A servo moves a wooden control surface through a rod, and the rod needs a lever under the surface.

Datum: the surface's flat underside and the line through the two mounting screws.

- Two M3 screws come down through the wood, 8 and 32 mm to port of the rod's lever plane.
- The rod's ball link is held by an M2 screw whose axis runs along the span, 14.4 mm ahead of the screw line and 13.9 mm below the underside. That puts it right below the hinge.
- The ball sits on the starboard side, its centre 3.5 mm from the lever plane.
- The servo can push or pull with 55 N when it stalls.
- The surface swings up to 25° up and down. In the middle the rod runs nearly along the underside, and it keeps that direction as the surface swings.
- Outdoors; it must survive knocks in handling without snapping.
- 400 a year.

The lever needs a foot along the wood and a blade square to it, which is one bend in a strip of sheet. I take 2 mm 5052-H32, because it bends without cracking and gives before it breaks. The outline is laser-cut, then folded at an inner radius of 2 mm.

The foot is 12 mm wide and reaches 37 mm from the lever plane, with 3.4 mm holes for both screws. The blade leans forward from the foot to a rounded eye of 4 mm radius, tapped M2 for the link's screw.

A stalled servo twists the foot, and most with the surface fully up: the rod then pulls 14.4 × sin 25° + 12.9 × cos 25° = 18 mm from the foot's middle. 55 N at 18 mm is about 990 N mm, and on a 12 × 2 mm section that makes some 70 MPa of shear, nearly two thirds of the 110 MPa that the alloy yields at in shear, so it holds. With the foot to port and the ball to starboard, the link never meets the mounting nuts.

The part in OpenSCAD (millimetres):

```openscad
// Left horn.

$fn = 96;

SURFACE = [[5, 2.6], [0, 6], [-50, 1.1]];  // half section from the hinge axis: nose, shoulder, trailing edge
HORN_T = 2;
HORN_BASE = [12, 37];
HORN_AT = -13;
HORN_SCREWS = [8, 32];
HORN_ARM = 20;
HORN_EYE = 4;
CLEAR = 3.4;  // clearance hole
PIN_D = 2;
eps = 0.01;

shoulder = SURFACE[1][1];
wedge = atan((shoulder - SURFACE[2][1]) / -SURFACE[2][0]);

// The pin from the hinge axis, seen from the horn's seat on the sloping surface
pin_x = -HORN_AT;
pin_z = shoulder + HORN_AT * tan(wedge) - HORN_ARM + 2 * HORN_AT * 0;
HORN_PIN = [pin_x * cos(wedge) - pin_z * sin(wedge),
            pin_x * sin(wedge) + pin_z * cos(wedge)];

// From the end of the bend down to the eye; the sketch's y is the horn's z.
module horn_blade() {
    root = -2 * HORN_T - 2;
    hull() {
        translate(HORN_PIN) circle(HORN_EYE);
        polygon([[-HORN_BASE[0] / 2, root], [HORN_BASE[0] / 2, root], HORN_PIN]);
    }
    translate([-HORN_BASE[0] / 2, root]) square([HORN_BASE[0], 2]);
}

// Base, bend and the start of the blade; the sketch's x is the horn's y.
module horn_section() {
    t = HORN_T;
    translate([1.5 * t, -2 * t]) {
        intersection() {
            difference() {
                circle(2 * t);
                circle(t);
            }
            translate([-2 * t, 0]) square(2 * t);
        }
        translate([0, t]) square([HORN_BASE[1] - 1.5 * t, t]);
        translate([-2 * t, -1]) square([t, 1]);
    }
}

// Bent from sheet; the base lies under z = 0 and the blade hangs at y = 0
module left_horn() {
    t = HORN_T;
    difference() {
        union() {
            rotate([90, 0, 90])
                linear_extrude(HORN_BASE[0], center = true) horn_section();
            rotate([90, 0, 0])
                linear_extrude(t, center = true) horn_blade();
        }
        for (y = HORN_SCREWS)
            translate([0, y, -t - eps]) cylinder(d = CLEAR, h = t + 2 * eps);
        translate([HORN_PIN[0], 0, HORN_PIN[1]])
            rotate([90, 0, 0]) cylinder(d = PIN_D, h = 2 * t, center = true);
    }
}

left_horn();
```
